Three circuit boards on the flat 2 mm deck of a wall-washing robot, together 144 × 222 mm, need walls that keep out rain and wash water; the deck is the floor and may be drilled, and a 5 mm clear lid closes the top on a 3 mm foam gasket that should be squeezed by a third. From the boards' middle, everything must stay within 85 to the sides, to pass a hatch, within 125 in front, where a battery sits, and under a panel 53 above the deck. Cables enter by split rubber strips, 18 high, just under the lid: 62 long at 76 ahead and 34 behind the middle on both sides, and two of 66.5 at 38.5 either side of centre in the rear wall. The yearly need is 100.

The box is mostly wall, with ten bosses and six cable openings, and a hundred a year don't repay a mould. Sintered PA12 gives all of it in one piece.

The walls stand 2 mm or more outside the boards and are 5 thick, which gives the gasket a broad seat. They are 42 high. The bosses rise to 44, so the lid stops on them with the 3 mm foam at 2. With the lid that makes 49, under the panel.

Six bosses run the full height and also take tapping screws from under the deck. Four short lugs share the lid's load, so its screws are at most 95 apart. All bosses sit mostly outside the wall, those at the sides within 84.5 of the middle, and take threaded inserts.

The cable openings are notches open at the top, so a cable with its plug on can be laid in. The foot is sealed to the deck.

CAD program (FreeCAD, mm):

```python
"""Board box. Its foot is sealed to the deck, and its bosses stop the lid at the gasket's squeeze.

The boards' middle is at x = 0, y = -96; -Y is ahead, and the deck's top is z = 0.
"""

import FreeCAD as App
import Part
from FreeCAD import Vector

UP = Vector(0, 0, 1)
DOWN = Vector(0, 0, -1)
SIDES = (1, -1)


def row(count, pitch):
    return [pitch * (k - (count - 1) / 2) for k in range(count)]


def flip(point):
    return (-point[0], *point[1:])


def whole(half):
    return [*half, *map(flip, half[::-1])]


BOX_X = 79
BOX_Y = (-214, 22)
BOX_H = 42
BOX_WALL = 5
BOX_BOSS = 8
GASKET_GAP = 2
BOX_SCREWS = [(s * (BOX_X + 1.5), y) for s in SIDES for y in (BOX_Y[0] + 6.5, -117, BOX_Y[1] - 6.5)]
LUG_H = 14
LID_LUGS = [(0, BOX_Y[0] - 1.5), (0, BOX_Y[1] + 1.5), *whole([(BOX_X + 1.5, -22)])]
LID_SCREWS = [*BOX_SCREWS, *LID_LUGS]  # at most 95 apart, so the lid bows by under a quarter of the gasket's squeeze
ENTRY_H = 18
ENTRY_X = (-38.5, 38.5)
ENTRY_Y = (-172, -62)
SIDE_HOLES = row(5, 12)
REAR_HOLES = row(8, 7.5)


def at_z(points, z):
    return [Vector(x, y, z) for x, y in points]


def block(x0, x1, y0, y1, z0, z1):
    return Part.makeBox(x1 - x0, y1 - y0, z1 - z0, Vector(x0, y0, z0))


def studs(places, d, length):
    return [Part.makeCylinder(d / 2, length, p) for p in places]


def drill(places, d, depth, out=UP):
    """A hole's solid at each place, going in against the face's outward direction."""
    return [Part.makeCylinder(d / 2, depth, p, out * -1) for p in places]


def box_outline(height, inset=0):
    """The box's outline as a solid from the deck up, with its upright edges rounded."""
    body = block(inset - BOX_X, BOX_X - inset, BOX_Y[0] + inset, BOX_Y[1] - inset, 0, height)
    upright = [e for e in body.Edges if e.BoundBox.ZLength > height / 2]
    return body.makeFillet(BOX_WALL + 1 - inset, upright)


def entry_length(holes):
    return holes[-1] - holes[0] + 14


top = BOX_H + GASKET_GAP
bosses = studs(at_z(BOX_SCREWS, 0), BOX_BOSS, top)
bosses += studs(at_z(LID_LUGS, top - LUG_H), BOX_BOSS, LUG_H)
box = box_outline(BOX_H).multiFuse(bosses).removeSplitter()
box = box.cut(box_outline(top, BOX_WALL))

side, rear = entry_length(SIDE_HOLES) / 2, entry_length(REAR_HOLES) / 2
for y in ENTRY_Y:
    box = box.cut(block(-BOX_X, BOX_X, y - side, y + side, BOX_H - ENTRY_H, top))
for x in ENTRY_X:
    box = box.cut(block(x - rear, x + rear, BOX_Y[1] - BOX_WALL, BOX_Y[1], BOX_H - ENTRY_H, top))

for hole in drill(at_z(LID_SCREWS, top), 4, 8) + drill(at_z(BOX_SCREWS, 0), 2.7, 10, DOWN):
    box = box.cut(hole)

result = box.removeSplitter()
Part.show(result)
```
